Fingers turn this knob to set the oil rate of a small air lubricator, through four turns that also raise it 2 mm. It has to stay fast on the knurled head of a brass needle, 7 mm across, which reaches from 1.2 to 5.1 mm above the flat 13 mm top of a dome when the needle is shut; round the needle's neck a fixed rim, 6 mm across, stands 0.7 mm up from the dome and must not be touched. The needle can be heated for fitting, oil gets onto the knob, the temperature is 0 to 45 °C, and the yearly quantity is 50,000.

This is a plain ring, 13 mm across like the dome's top and 4.4 mm high, injection moulded in polycarbonate. The material softens on a heated needle, flows into the knurl and sets there, so the knob needs no screw or key.

The bore is 6.96 mm, 0.04 mm under the head. Pressed on cold, that alone would stretch the bore by 0.04 / 6.96 = 0.6% and leave about 0.0057 × 2,300 = 13 MPa in it, with the knurl's bite on top, and polycarbonate under lasting stress cracks in oil. Fitting it hot lets the bore flow into the knurl, but doesn't rid it of stress: the plastic sets at about 145 °C, and from there to 20 °C it shrinks by some 0.000045 per degree more than brass. That is 125 × 0.000045 = 0.56%, or about 13 MPa again. As drawn, in polycarbonate, the knob can therefore crack in service. Before it is made, the material must change to acetal, which bears such a stress in oil; the finished sizes stay, and it too can be fitted hot.

Shut, the knob's underside stands 0.3 mm above the dome, so it never rubs. The ring grips the head over 3.5 mm of height, and its bore passes the fixed rim with almost 0.5 mm to spare on each side. The outside has a slight draft, and a 0.4 mm round at the top edge is kinder to the fingers.

The part in OpenSCAD (millimetres):

```openscad
// Needle knob.

$fn = 96;

DRAFT = 0.6;
DOME_TOP_R = 6.5;
NEEDLE_HEAD_D = 7;
OIL_KNOB_H = 4.4;
EDGE_R = 0.4;

// What the draft takes off a wall of this height.
function lean(height, angle = DRAFT) = abs(height) * tan(angle);

// Points of an arc about a centre, from one angle to another.
function arc(centre, radius, from, to, steps = 24) =
    [for (i = [0:steps])
        let (a = from + (to - from) * i / steps)
        centre + radius * [cos(a), sin(a)]];

bore = NEEDLE_HEAD_D / 2 - 0.02;  // pressed onto the heated head, so that it flows into the knurl; the knurl is drawn plain

// Centre of the rounding between the drafted wall and the top
edge_z = OIL_KNOB_H - EDGE_R;
edge_x = DOME_TOP_R - lean(edge_z) - EDGE_R / cos(DRAFT);

module knob() {
    rotate_extrude()
        polygon(concat(
            [[bore, 0], [DOME_TOP_R, 0]],
            arc([edge_x, edge_z], EDGE_R, DRAFT, 90),
            [[bore, OIL_KNOB_H]]
        ));
}

knob();
```
